A worm gear motor that drives a lift screw hangs under a 5 mm floor plate, and its fixing threads face upward against that plate, where no tool reaches them once the lift stands above. An adapter between the two is needed, 200 a year. From the shaft's axis, the gearbox covers x = -40 to 18 and y = ±20, with M4 threads at x = -35 and 13, y = ±15; a 13 mm boss and an 8 mm shaft stand up from it. The motor barrel, 31.5 mm in diameter, runs on from the gearbox toward -x. The floor plate has M4 threads at x = -56 and 26, y = ±22. The adapter carries 380 g and a torque of 0.35 N m; bearings elsewhere take the screw's thrust.

The motor is screwed to the adapter first, from above, and then the adapter to the floor plate, from below. The upper face must therefore lie flat against the floor plate, so the four motor holes are countersunk.

A flat plate is enough. It is laser-cut from aluminium 5052-H32, 98 x 56 mm, and 4 mm thick because an M4 countersink takes 2.2 mm of that. A 20 mm hole clears boss and shaft.

The plate reaches past the gearbox at both ends to meet the floor plate's threads. Its four 4.5 mm holes stay open to a driver from below: the pair beside the motor barrel lies 22 mm off its axis, 6 mm clear of its side. The load is small, since only the motor's weight and torque pass through.

The part in FreeCAD (millimetres):

```python
"""Motor plate."""

import FreeCAD as App
import Part
from FreeCAD import Vector

LIFT_MOTOR_SCREWS, MOTOR_PLATE_SCREWS, MOTOR_PLATE_T = [(x, y) for x in (-35, 13) for y in (-15, 15)], [(x, y) for x in (-56, 26) for y in (-22, 22)], 4
CLEAR = {3: 3.4, 4: 4.5, 5: 5.5, 6: 6.6}


def sunk(d, depth):
    """A clearance hole below z = 0, countersunk for an ISO 10642 head."""
    head, hole = 1.12 * d, CLEAR[d] / 2
    shank = Part.makeCylinder(hole, depth + hole - head, Vector(0, 0, -depth))
    cone = Part.makeCone(hole, head + 2.5, head + 2.5 - hole, Vector(0, 0, hole - head))
    return shank.fuse(cone)


def holes(d, places):
    """Through holes in the plate, as a list of cylinders."""
    return [Part.makeCylinder(d / 2, MOTOR_PLATE_T + 2, Vector(x, y, -MOTOR_PLATE_T - 1)) for x, y in places]


plate = Part.makeBox(98, 56, MOTOR_PLATE_T, Vector(-15 - 98 / 2, -56 / 2, -MOTOR_PLATE_T))
corners = [e for e in plate.Edges if abs(e.Length - MOTOR_PLATE_T) < 1e-6]
plate = plate.makeFillet(5, corners)

tools = holes(20, [(0, 0)])
tools += holes(CLEAR[4], MOTOR_PLATE_SCREWS)
tools += [sunk(4, MOTOR_PLATE_T).translated(Vector(x, y, 0)) for x, y in LIFT_MOTOR_SCREWS]
for tool in tools:
    plate = plate.cut(tool)

result = plate.removeSplitter()
Part.show(result)
```
